48 cords of 6 mm drop into a 1U cable manager through this piece, which also closes its hollow back. Heights count from panel centre, depths forward from the post face, in mm. The ABS base ends at height 10, flat to x ±212.5, then sloping up and outward at 65 degrees; its outline there runs from -5.7 to 7.7 deep. Tongues 1 wide and 1.6 high, the last 0.4 sacrificial, ring its three openings, -3.4 to 5.4 deep: x ±78.7, and ±163.3 to ±217.3. Rear passages, 80 long about x ±121, run up to height 13.5. A cover grips this piece and turns 115 degrees about a line at depth 73.5, height 18.5: lip 1.5 thick at radius 1.5, rib at radius 6.6 about a centre 0.4 deeper. Opening it pulls up to 50 N. The rack unit ends at height 22.2. V-0, 50 °C, 50,000 a year.

This is a lid and a comb in one, injection moulded in ABS V0 so that it can be welded to a base of the same plastic.

Underneath, a rebate 1.2 mm wide and deep takes each tongue, whose last 0.4 mm melts into the weld. The ends slope at 65 degrees to sit on the base. Shallow notches complete the rear passages.

Twelve slots take four cords each. They are 19.7 mm wide between fingers, but the heads close to 4.7 mm, so a 6 mm cord must be pressed in and stays there. Edges are rounded by 0.8 mm for the jackets, and the end guides by 7 mm.

Only the two outermost fingers hold the cover. Each has a bar, three round knuckles, and lugs that stop the lip at 115 degrees. The nine others end in hooks that open upward. The mould can therefore open straight up and down, without slides.

The part in CadQuery (millimetres):

```python
"""Upper row. The upper row with the top of the back: the lid of the box, with a rebate for the body's tongue."""

from math import atan, cos, radians, sin, tan
import cadquery as cq

HEIGHT = 43.65
BACK = 3
TOP = HEIGHT / 2
PLAY = 0.1
DRAFT, TAPER, SHUT_OFF = 0.6, 1, 4  # degrees, on the back's deep walls, on the others, and where steel shuts on steel
BAND_LENGTH, BAND_DEPTH, RIM, RIB = 440, 6, 2, 1.5
RIBS_AT = (0, 31, 62.5, 97, 122, 148, 192.5, 216.5)
POCKET_DEPTH = 2.5
FACE, FACE_LENGTH, FACE_RADIUS = 8, 425, 4
WALL = 2.3  # the back is a closed box, which keeps the loaded row from twisting it
WINDOW_AT, WINDOW_LENGTH, WINDOW_RADIUS, WINDOW_RIM = 121, 80, 3, 1.5
WINDOW_HEIGHT = 27
SEAM = 10  # the seam with the base lies under the finger row
LID_LENGTH, SCARF = 436, 65  # past the guides it rises at that angle, and leaves whole the ears that hold the base to the rack
TONGUE, TONGUE_HEIGHT = 1, 1.2  # step joint round each cell of the box
MELT = 0.4  # the tongue's crest and the scarfs are drawn as moulded: so much of them melts into the weld
FALL = (TOP + SEAM) * tan(radians(DRAFT))
FINGERS, PITCH = 11, 34.2
ROW_OUT, BLADE = 20, 3.5
BLADE_WIDTH, HEAD_WIDTH, TIP_WIDTH = 14.5, 29.5, 23
SLOT_ROOT, NECK, HEAD = 14, 60.5, 65
SLOT_RADIUS, EDGE, ROOT_FILLET = 4, 0.8, 1
ROW_IN = ROW_OUT - BLADE
FINGERS_AT = [(i - (FINGERS - 1) / 2) * PITCH for i in range(FINGERS)]
HINGES_AT = (FINGERS_AT[0], FINGERS_AT[-1])
GUIDE_AT, GUIDE_WIDTH, GUIDE_HEIGHT, GUIDE_FRONT, GUIDE_RADIUS, GUIDE_WALL = 205, 20, 8, 68.5, 7, 1.8
TAB_LENGTH, TAB = 4.5, 2.5
PIVOT_DEPTH, PIVOT_HEIGHT, OPENING = 73.5, 18.5, 115
HINGE = cq.Plane(origin=(0, -PIVOT_DEPTH, PIVOT_HEIGHT), xDir=(0, -1, 0), normal=(-1, 0, 0))
REAR, OUTER, INNER = HEAD - PIVOT_DEPTH, ROW_OUT - PIVOT_HEIGHT, ROW_IN - PIVOT_HEIGHT
HOOK_FRONT, HOOK_DROP, HOOK_WALL, HOOK_RADIUS, SHOULDER, SLOPE = 4.3, 5.3, 1.7, 2.5, 1.5, 50
HOOK_CHAMFER = 0.8  # leads the cover's lip over the hooks
KNUCKLE_RADIUS, KNUCKLE, KNUCKLE_PITCH = 6.6, 2.6, 13
THROW = 0.4  # the knuckles' centre lies ahead of the hinge line, which eases the shut cover's rib
ROD, BAR = 1.5, 2  # radius of the bar's rear edge, and its depth in front
NOSE, NOSE_RADIUS = 0.5, 0.4  # its nose lies so far inside the hinge line, for the cover's lip to ride up
SEAT_WIDTH, SEAT_FRONT = 4.4, 0.7  # room for the cover's curl in each knuckle
LUG, LUG_PITCH, LUG_LAND = 2, 6.5, 0.8
LIP = 1.5
LIP_OUT = ROD + LIP
SEAT = LIP_OUT + 3 * PLAY


def along(part, places):
    """The part, repeated at those places along the row."""
    return cq.Workplane("XY").newObject([part.val().translate(cq.Vector(x, 0, 0)) for x in places])


def both_sides(part, x):
    return along(part, (-x, x))


def across(width):
    """The hinge's plane, set aside so that a profile extruded by the width comes to lie in the middle."""
    return cq.Workplane(HINGE).workplane(offset=-width / 2)


def trapezoid(width, height, lean):
    """Corners of a trapezoid whose sides lean inward; it hangs from its base if the height is negative."""
    inset = abs(height) * tan(radians(lean))
    return [(-width / 2, 0), (width / 2, 0), (width / 2 - inset, height), (inset - width / 2, height)]


def guide(wall=0):
    """An end guide, rounded toward the channel; with a wall, the trough in it."""
    rear, front = (BACK + wall / 3, GUIDE_FRONT - TAB) if wall else (BACK - GUIDE_WALL, GUIDE_FRONT)
    return (
        cq.Workplane("XY", origin=(0, -(rear + front) / 2, ROW_OUT))
        .rect(GUIDE_WIDTH - 2 * wall, front - rear)
        .extrude(wall - GUIDE_HEIGHT, taper=TAPER)
        .faces("<Z").edges("|Y").fillet(GUIDE_RADIUS - wall)
    )


def hook_hollow(grow=0):
    """The open side of a plain finger's hook, in which the cover's lip turns; grown by a wall, the hook's outside."""
    floor, lip, shoulder = HOOK_WALL - HOOK_DROP - grow, HOOK_FRONT - HOOK_WALL + grow, REAR + SHOULDER - grow / sin(radians(SLOPE))
    return (
        across(2 * HEAD_WIDTH)
        .polyline([
            (shoulder, OUTER),
            (shoulder + (OUTER - floor) / tan(radians(SLOPE)), floor),
            (lip - PLAY, floor),
            (lip + PLAY, OUTER),
        ])
        .close()
        .extrude(2 * HEAD_WIDTH)
        .edges("|X").edges("<Z").edges("<Y").fillet(HOOK_RADIUS - HOOK_WALL + grow)
        .edges("|X").edges("<Z").edges(">Y").fillet(HOOK_RADIUS + grow)
    )


def hook():
    """The tip of a plain finger: it slopes into the channel, curls out again, and narrows to lead cords in."""
    front = -PIVOT_DEPTH - HOOK_FRONT - PLAY
    plan = [(-HEAD_WIDTH / 2, -HEAD), (-TIP_WIDTH / 2, front), (TIP_WIDTH / 2, front), (HEAD_WIDTH / 2, -HEAD)]
    upper = cq.Workplane("XY", origin=(0, 0, ROW_IN)).polyline(plan).close().extrude(BLADE)
    lower = cq.Workplane("XY", origin=(0, 0, ROW_IN)).polyline(plan).close().extrude(-HOOK_DROP, taper=TAPER)
    neck = (
        across(2 * HEAD_WIDTH)
        .polyline([(REAR, OUTER), (REAR, INNER), (0, INNER), (0, OUTER)])
        .close()
        .extrude(2 * HEAD_WIDTH)
    )
    mouth = across(2 * HEAD_WIDTH).rect(2 * HOOK_FRONT, 2 * OUTER, centered=False).extrude(2 * HEAD_WIDTH)
    side = (
        hook_hollow(HOOK_WALL)
        .union(neck)
        .cut(hook_hollow())
        .cut(mouth)
        .edges("|X").edges("<Y").chamfer(HOOK_CHAMFER)
    )
    return upper.union(lower).intersect(side)


def seats():
    """A round-bottomed pocket in each knuckle, in which the cover's curl turns."""
    round_bottom = (
        across(2 * HEAD_WIDTH)
        .moveTo(-SEAT, SEAT)
        .lineTo(-SEAT, 0)
        .threePointArc((0, -SEAT), (SEAT, 0))
        .lineTo(SEAT, SEAT)
        .close()
        .extrude(2 * HEAD_WIDTH)
    )
    room = (
        cq.Workplane("XY", origin=(0, SEAT - PIVOT_DEPTH - SEAT_FRONT, ROW_OUT))
        .rect(SEAT_WIDTH, 2 * SEAT)
        .extrude(-2 * SEAT, taper=SHUT_OFF)
        .intersect(round_bottom)
    )
    return along(room, (-KNUCKLE_PITCH, 0, KNUCKLE_PITCH))


def hinge_head():
    """The tip of a hinge finger: a cross bar on three knuckles, and three lugs that stop the open cover."""
    lean, lug_top, nose, throat = radians(OPENING - 90), TOP - PIVOT_HEIGHT, THROW + KNUCKLE_RADIUS, (-SEAT, -NOSE)
    stop, ramp = -(LIP_OUT + PLAY / 5) / cos(lean) - lug_top * tan(lean), atan((ROD + NOSE) / nose)
    heel = KNUCKLE_RADIUS * cos(radians(45))
    rim = across(HEAD_WIDTH).moveTo(THROW, 0).circle(KNUCKLE_RADIUS).extrude(HEAD_WIDTH)

    # Knuckles: the cover's spring rib rides on their rims, and on the bar's nose when it is right open
    below = (
        across(HEAD_WIDTH)
        .polyline([(REAR, INNER), (REAR, -nose), (nose, -nose), (nose, -NOSE - BAR / 2), throat])
        .close()
        .extrude(HEAD_WIDTH)
    )
    strut = (
        across(HEAD_WIDTH)
        .polyline([(REAR, INNER), (THROW - heel, -heel), throat])
        .close()
        .extrude(HEAD_WIDTH)
    )
    slice_ = (
        cq.Workplane("XZ", origin=(0, 0, PIVOT_HEIGHT))
        .polyline(trapezoid(KNUCKLE, -KNUCKLE_RADIUS - 1, TAPER))
        .close()
        .extrude(2 * PIVOT_DEPTH)
    )
    knuckle = rim.intersect(below).union(strut).intersect(slice_)

    # The bar, with a ramp from its nose up to its round rear edge, behind which the cover's lip snaps; and the neck
    crest = (ROD * sin(ramp), ROD * cos(ramp))
    bar = (
        across(HEAD_WIDTH)
        .moveTo(0, -ROD)
        .threePointArc((-ROD, 0), crest)
        .lineTo(nose, -NOSE)
        .lineTo(nose, -NOSE - BAR)
        .lineTo(ROD, -ROD)
        .close()
        .extrude(HEAD_WIDTH)
        .intersect(rim)
        .edges("|X").edges("<Y").fillet(NOSE_RADIUS)
    )
    neck = (
        across(HEAD_WIDTH)
        .polyline([(REAR, OUTER), (REAR, INNER), (-SEAT, INNER), throat])
        .close()
        .extrude(HEAD_WIDTH)
    )
    lug = (
        across(LUG)
        .polyline([(REAR, OUTER), throat, (stop, lug_top), (stop - LUG_LAND, lug_top)])
        .close()
        .extrude(LUG)
    )
    return (
        bar
        .union(along(knuckle, (-KNUCKLE_PITCH, 0, KNUCKLE_PITCH)))
        .union(neck)
        .cut(seats())
        .union(along(lug, (-LUG_PITCH, 0, LUG_PITCH)))
    )


def row():
    """Eleven fingers between two end guides."""
    blade, head, flank = BLADE_WIDTH / 2, HEAD_WIDTH / 2, GUIDE_AT - GUIDE_WIDTH / 2
    # Blades on a common root strip, their edges rounded for the cords
    finger = (
        cq.Workplane("XY", origin=(0, 0, ROW_IN))
        .polyline([(-blade, -WALL), (-blade, -NECK), (-head, -HEAD), (head, -HEAD), (blade, -NECK), (blade, -WALL)])
        .close()
        .extrude(BLADE)
    )
    roots = cq.selectors.BoxSelector((-GUIDE_AT, -SLOT_ROOT - 1, 0), (GUIDE_AT, 1 - SLOT_ROOT, TOP))
    rims = cq.selectors.BoxSelector((-flank - GUIDE_WALL, 1 - HEAD, 0), (flank + GUIDE_WALL, 1 - SLOT_ROOT, TOP))
    comb = (
        cq.Workplane("XY", origin=(0, 0, ROW_IN))
        .moveTo(0, -(WALL + SLOT_ROOT) / 2)
        .rect(2 * GUIDE_AT, SLOT_ROOT - WALL)
        .extrude(BLADE)
        .pushPoints([(-GUIDE_AT, -WALL - SLOT_ROOT), (GUIDE_AT, -WALL - SLOT_ROOT)])
        .rect(GUIDE_WIDTH - GUIDE_WALL, 2 * SLOT_ROOT)
        .extrude(BLADE)
        .union(along(finger, FINGERS_AT))
        .edges("|Z").edges(roots).fillet(SLOT_RADIUS)
        .faces("|Z").edges(rims).fillet(EDGE)
    )
    # Each guide has a tab that narrows the mouth of the first slot
    tab = (
        cq.Workplane("XY")
        .placeSketch(cq.Sketch().rect(2 * TAB_LENGTH, TAB).vertices().fillet(EDGE))
        .extrude(-TAB, taper=TAPER)
        .translate((0, TAB / 2 - GUIDE_FRONT, ROW_OUT))
    )
    return (
        comb
        .union(along(hook(), FINGERS_AT[1:-1]))
        .union(along(hinge_head(), HINGES_AT))
        .union(both_sides(tab, flank))
        .union(both_sides(guide(), GUIDE_AT))
    )


def back_plan(inset):
    """The back, seen from above, with its outline drawn in by the inset."""
    half = [
        (FACE_LENGTH / 2 - (FACE - BACK), -FACE),
        (FACE_LENGTH / 2, -BACK),
        (BAND_LENGTH / 2, -BACK),
        (BAND_LENGTH / 2 - (BACK + BAND_DEPTH) * tan(radians(TAPER)), BAND_DEPTH),
    ]
    points = half + [(-x, y) for x, y in reversed(half)]
    plan = cq.Face.makeFromWires(cq.Wire.makePolygon([cq.Vector(x, y, 0) for x, y in points], close=True))
    plan = plan.fillet2D(FACE_RADIUS, [v for v in plan.Vertices() if abs(v.X) < FACE_LENGTH / 2 + PLAY])
    return cq.Sketch().face(plan.outerWire().offset2D(-inset, "intersection")[0])


def cells(grow=0):
    """The three closed cells of the back, at the seam."""
    return (
        back_plan(FALL + WALL - grow)
        .push([(-WINDOW_AT, 0), (WINDOW_AT, 0)])
        .rect(WINDOW_LENGTH + 2 * (WALL - grow), 4 * FACE, mode="s")
    )


def pockets():
    """The room between the band's ribs, open outward."""
    ribs = sorted({side * x for x in RIBS_AT for side in (-1, 1)})
    room = cq.Workplane("XY", origin=(0, 0, TOP))
    for left, right in zip(ribs, ribs[1:]):
        room = room.moveTo((left + right) / 2, (BAND_DEPTH - RIM) / 2).rect(right - left - RIB, BAND_DEPTH - RIM)
    return room.extrude(-POCKET_DEPTH, taper=TAPER)


def window_rim(edge):
    """Whether the edge runs round a window, on the front or the rear of the back."""
    middle = edge.Center()
    return SEAM + PLAY < middle.z < ROW_IN and abs(middle.x) < GUIDE_AT and edge.BoundingBox().ylen < 1


def row_root(edge):
    """Whether the edge lies where the underside of the row meets the back."""
    middle = edge.Center()
    return (
        -FACE < middle.y < -WALL
        and middle.z < ROW_OUT - 2 * PLAY
        and (middle.z > ROW_IN - PLAY or abs(middle.x) > GUIDE_AT - GUIDE_WIDTH / 2)
        and edge.BoundingBox().zmin > ROW_OUT - GUIDE_HEIGHT - PLAY
    )


def shell():
    """A finger row on the hollow back, down to the seam."""
    window_cell = (
        cq.Workplane("XY", origin=(0, (BAND_DEPTH - FACE) / 2, SEAM))
        .rect(WINDOW_LENGTH - WALL, FACE + BAND_DEPTH - 2 * (FALL + WALL))
        .extrude(ROW_IN - SEAM, taper=DRAFT)
    )
    hollow = (
        cq.Workplane("XY")
        .placeSketch(cells())
        .extrude(ROW_IN - SEAM, taper=DRAFT)
        .translate((0, 0, SEAM))
        .union(both_sides(window_cell, WINDOW_AT))
        .cut(both_sides(guide(), GUIDE_AT))
    )
    step = (
        cq.Workplane("XY", origin=(0, -BACK - FACE, ROW_OUT))
        .box(BAND_LENGTH, FACE, TOP, centered=(True, False, False))
    )
    # Windows, with rounded rims
    window = (
        cq.Workplane("XZ", origin=(0, 2 * FACE, SEAM))
        .polyline(trapezoid(WINDOW_LENGTH, WINDOW_HEIGHT / 2 - SEAM, DRAFT))
        .close()
        .extrude(4 * FACE)
        .edges("|Y").edges(">Z").fillet(WINDOW_RADIUS)
    )
    back = (
        cq.Workplane("XY")
        .placeSketch(back_plan(2 * SEAM * tan(radians(DRAFT))))
        .extrude(SEAM - TOP, taper=DRAFT)
        .translate((0, 0, TOP))
        .cut(step)
        .cut(both_sides(window, WINDOW_AT))
        .edges().filter(window_rim).fillet(WINDOW_RIM)
    )
    return (
        back
        .union(row())
        .edges().filter(row_root).fillet(ROOT_FILLET)
        .cut(hollow)
        .cut(pockets())
        .cut(both_sides(guide(GUIDE_WALL), GUIDE_AT))
    )


scarfs = (
    cq.Workplane("XZ", origin=(0, 2 * PIVOT_DEPTH, TOP))
    .polyline(trapezoid(LID_LENGTH + MELT, SEAM - TOP, 90 - SCARF))
    .close()
    .extrude(4 * PIVOT_DEPTH)
)
rebate = (
    cq.Workplane("XY")
    .placeSketch(cells(TONGUE + 2 * PLAY))
    .extrude(TONGUE_HEIGHT)
    .translate((0, 0, SEAM))
)
lid = shell().intersect(scarfs).cut(rebate)

result = lid
```
